After cables and servo are laid in a small aircraft's hollow left wing, this cover must close it from below, flush with its underside, and help carry 35 N of lift. Its seat is a step 3.35 mm deep from x 115.5 to 564 (x outboard from the middle plane, y aft, z up), beginning 8 mm behind the leading edge and ending 5.5 mm ahead of the aileron's hinge line, or 17 mm behind that line's extension inboard of x 217.5; a nacelle up to 41 mm wide interrupts it at x 197 as far aft as y 248. An 8 mm spar at y 209, z 59 lies in an 8.1 mm groove that is open downwards from the wing's root at x 104 to x 440.5. Inboard, the root rib, which ends at x 112, and the nacelle hold the spar; from x 223 to 440 the cover must. Beside the groove the cables' way is open downwards too, so from the rib to the step the wing's underside is open between y 205 and 234. The yearly need is 3,000.

The cover is moulded in the same kind of bead foam as a light wing needs, so that both flex together and one foam cement joins them. Its outer face continues the wing's section, and its edge stands 0.15 mm inside the step, enough for glue but not for moulding spread: bead foam varies by some 0.3%, which is 1.4 mm on the cover's 452 mm. So each cover is tried in its wing before gluing, and one that is too long is sanded at its ends.

Lift pushes the wing up against the spar, but an open groove leaves nothing under the tube to push with. So the cover carries a raised bed, 7.8 mm wide, that fills the groove and is hollowed to the spar's round. It runs for 217 mm. Its hollow meets the spar over a width of 5.4 mm. Even if all 35 N went through it, the mean pressure would be 35 / (5.4 × 217) = 0.03 MPa, which is little for foam.

The cover is notched round the nacelle but stays in one piece behind it, so a single part closes nearly the whole wing. At the root a straight edge at x 115.65 would not do: the rib ends at x 112, which would leave 3.65 mm open under spar and cables, over 29 mm from front to rear. So the cover has a tongue there, as thick as the rest, that reaches to x 112.15. It runs from y 205.1 to 234.15, which is 0.15 mm inside the opening's exact edges at y 204.95 and 234.3. Foam cement fills the 4.1 mm groove of the wing's rod, which is open in the same strip at y 287. To reach the servo later, the foam has to be slit and glued again.

CAD program (build123d, mm):

```python
"""Wing skin left."""

import math
from functools import cache
from build123d import *

wing_wall = 3.35
edge_t = 3  # the thinnest trailing edge that bead foam fills
camber = 0.14
wing_rows = [(104, 166, 351, 60, 50, 24), (217, 170, 341, 60, 50, 22), (400, 182, 326, 59, 50, 18), (565, 196, 312, 58, 50, 15),
             (576, 199, 311, 59, 52, 13), (586, 208, 313, 61, 55, 10), (594, 230, 315, 64, 60, 7), (598, 262, 316, 66, 64, 5), (600, 290, 314, 66, 66, 4)]
spar_y = 209
spar_z = 59
spar_d = 8
spar_xs = (44, 440)
saddle_rows = [(166, 24, 55, 65), (178, 26, 54, 73), (200, 26, 52, 78), (248, 24, 52, 75), (298, 23, 50, 69), (336, 17, 50, 51.5)]  # y, half width, z, z
hinge_gap = 1.7
aileron_root, aileron_tip = Vector(215.5, 295, 58), Vector(567, 282, 55)
arm_xs = (0.5, 9)
arm_hub = 9
wing_bays = [(118.5, 171), (223, 253), (257, 323), (327, 393), (397, 436), (444, 538), (542, 561)]
bay_lead = 11
bay_lap = 3
bed_xs = (wing_bays[1][0], spar_xs[1])
bed_w = 7.8
root_way = (112, 204.95, 234.3)  # the root rib's end, and the two y between which the wing is open from there to the step
nacelle_x = 197
nacelle_rows = [(76, 16.8, 47, 78), (105, 19, 43, 83), (140, 20.5, 43, 85), (180, 20, 45, 85), (220, 18.5, 46, 82), (250, 17, 46, 77)]
nacelle_ys = (78.5, 248)
cut = Mode.SUBTRACT
aileron_l, aileron_way = (aileron_tip - aileron_root).length, (aileron_tip - aileron_root).normalized()
aileron_frame = Plane(aileron_root, x_dir=aileron_way, z_dir=aileron_way.cross(Vector(0, 0, 1).cross(aileron_way))).location


def brick(xs, ys, zs):
    return Solid.make_box(xs[1] - xs[0], ys[1] - ys[0], zs[1] - zs[0], Plane((xs[0], ys[0], zs[0])))


def peg(start, end, d, end_d=None):
    """A cylinder, or a cone, between two points."""
    way = Vector(end) - Vector(start)
    plane = Plane(start, z_dir=way)
    return Solid.make_cone(d / 2, end_d / 2, way.length, plane) if end_d else Solid.make_cylinder(d / 2, way.length, plane)


def prism(plane, points, start, end):
    return Solid.extrude(Face(Wire.make_polygon([plane.from_local_coords((*p, start)) for p in points])), plane.z_dir * (end - start))


def row_at(rows, s):
    """The row at s, on curves that pass through the given rows and never overshoot them."""
    rates = [[(v - u) / (b[0] - a[0]) for u, v in zip(a, b)] for a, b in zip(rows, rows[1:])]
    slopes = [rates[0], *([2 * p * q / (p + q) if p * q > 0 else 0 for p, q in zip(a, b)] for a, b in zip(rates, rates[1:])), rates[-1]]
    k = max(0, min(len(rows) - 2, sum(r[0] <= s for r in rows) - 1))
    h = rows[k + 1][0] - rows[k][0]
    t = (s - rows[k][0]) / h
    return [(1 + 2 * t) * (1 - t) ** 2 * a + t * (1 - t) ** 2 * h * p + t * t * (3 - 2 * t) * b + t * t * (t - 1) * h * q
            for a, b, p, q in zip(rows[k], rows[k + 1], slopes[k], slopes[k + 1])]


def lofted(section, rows, count=18, **sizes):
    """A smooth solid through sections at even steps along the rows."""
    run = [0]
    for a, b in zip(rows, rows[1:]):
        run.append(run[-1] + math.hypot(b[0] - a[0], max(abs(v - u) for u, v in zip(a[1:], b[1:])) / 2))
    rows = [(s, *row) for s, row in zip(run, rows)]
    return Solid.make_loft([section(*row_at(rows, run[-1] * k / (count - 1))[1:], **sizes) for k in range(count)])


def curves(runs):
    return Wire([Edge.make_bezier(*run) if len(run) > 2 else Edge.make_line(*run) for run in runs])


def foil_point(u, face, x, lead, trail, z_lead, z_trail, thick, bow=camber, wall=0):
    """On the upper (1) or lower (-1) face of a NACA four-digit section with a blunt tail, at the share u of its chord; wall sets it in."""
    edge = edge_t + 0.05 * max(0, x - wing_rows[4][0])  # keeps its thickness where the tip curls up
    half = 5 * (thick - 0.3 * edge) * (0.2969 * u ** 0.5 - 0.126 * u - 0.3516 * u ** 2 + 0.2843 * u ** 3 - 0.1036 * u ** 4) + edge / 2 * u
    middle = z_lead + (z_trail - z_lead) * u + bow * thick * u * (1 - u) * (5.4 - 3.4 * u)
    return Vector(x, lead + (trail - lead) * u + wall * (1 - u) ** 8, middle + face * (half - wall * math.tanh(6 * u ** 0.5)))


def foil(*row, end=1, **sizes):
    points = [foil_point(end * (k / 10) ** 2, math.copysign(1, k), *row, **sizes) for k in range(-10, 11)]
    return Wire([Edge.make_spline(points, parameters=list(range(21))), Edge.make_line(points[-1], points[0])])


def closed_below(line, z):
    """A smooth line through points, closed by straight sides down to z."""
    rim = [line[-1], Vector(line[-1].X, line[-1].Y, z), Vector(line[0].X, line[0].Y, z), line[0]]
    return Wire([Edge.make_spline(line, parameters=list(range(len(line)))), *(Edge.make_line(a, b) for a, b in zip(rim, rim[1:]))])


def egg(y, half, low, high):
    return curves([[(0, y, a), (s * half * 4 / 3, y, a), (s * half * 4 / 3, y, b), (0, y, b)] for s, a, b in ((1, high, low), (-1, low, high))])


@cache
def wing_skin():
    return lofted(foil, wing_rows, 60)


def surface_bay(length):
    """The room that a control surface swings in, in its hinge's frame."""
    hub = arm_hub / 2 + 0.7
    return prism(Plane.XY, [(0, -hub), (arm_xs[1] + 0.6, -hub), (arm_xs[1] + 0.6, -hinge_gap), (length, -hinge_gap), (length, 70), (0, 70)], -16, 16)


def bay_edges(x, lap=0):
    """Front and rear edge of the wing's hollow at x."""
    hinge_y = aileron_root.Y + (x - aileron_root.X) * aileron_way.Y / aileron_way.X
    return (x, row_at(wing_rows, x)[1] + bay_lead - lap), (x, (hinge_y - 8.5 if x > aileron_root.X else hinge_y + 14) + lap)


@cache
def under_wing(face, wall=wing_wall):
    """All below the inside of the wing's upper (1) or lower (-1) skin."""
    return lofted(lambda *row: closed_below([foil_point(0.03 + 0.085 * k, face, *row) - Vector(0, 0, face * wall) for k in range(11)], 30), wing_rows[:4])


@cache
def skin_rebate(gap=0):
    """Where the lower skin is let in"""
    lap, step = bay_lap - gap, aileron_root.X + 2
    root, tip = wing_bays[0][0] - lap, wing_bays[-1][1] + lap
    rib, front, rear = root_way[0] + gap, root_way[1] + gap, root_way[2] - gap
    tongue = [(root, rear), (rib, rear), (rib, front), (root, front)]  # closes the ways for spar and cables as far as the rib
    plan = [*[bay_edges(x, lap)[0] for x in (root, 220, 330, 440, 505, tip)], bay_edges(tip, lap)[1], bay_edges(step, lap)[1], (step, bay_edges(nacelle_x, lap)[1][1]), bay_edges(root, lap)[1], *tongue]
    return prism(Plane.XY, plan, 35, 80) & under_wing(-1)


@cache
def wing_blank():
    """The skin with the saddle behind the nacelle, less the nacelle's notch and the aileron's room."""
    flank = [(row_at(nacelle_rows, y)[1], y) for y in (160, 180, 200, 220, nacelle_ys[1])]
    with BuildPart() as wing:
        add(wing_skin())
        add(lofted(egg, saddle_rows).moved(Pos(nacelle_x, 0, 0)))
        add(prism(Plane.XY, [(nacelle_x + s * x, y) for s in (1, -1) for x, y in flank[::s]], 30, 90), mode=cut)
        add(surface_bay(aileron_l).moved(aileron_frame), mode=cut)
    return wing.part


@cache
def make_wing_skin_left():
    """Closes the wing from below, over cables and servo. Its bed fills the groove under the outer spar, so that lift presses foam on carbon"""
    with BuildPart() as skin:
        add(wing_blank())
        add(skin_rebate(0.15), mode=Mode.INTERSECT)
        add(brick(bed_xs, (spar_y - bed_w / 2, spar_y + bed_w / 2), (spar_z - 6.8, spar_z - 3)))
        add(peg((bed_xs[0], spar_y, spar_z), (bed_xs[1], spar_y, spar_z), spar_d + 0.1), mode=cut)
    return skin.part


result = make_wing_skin_left()
```
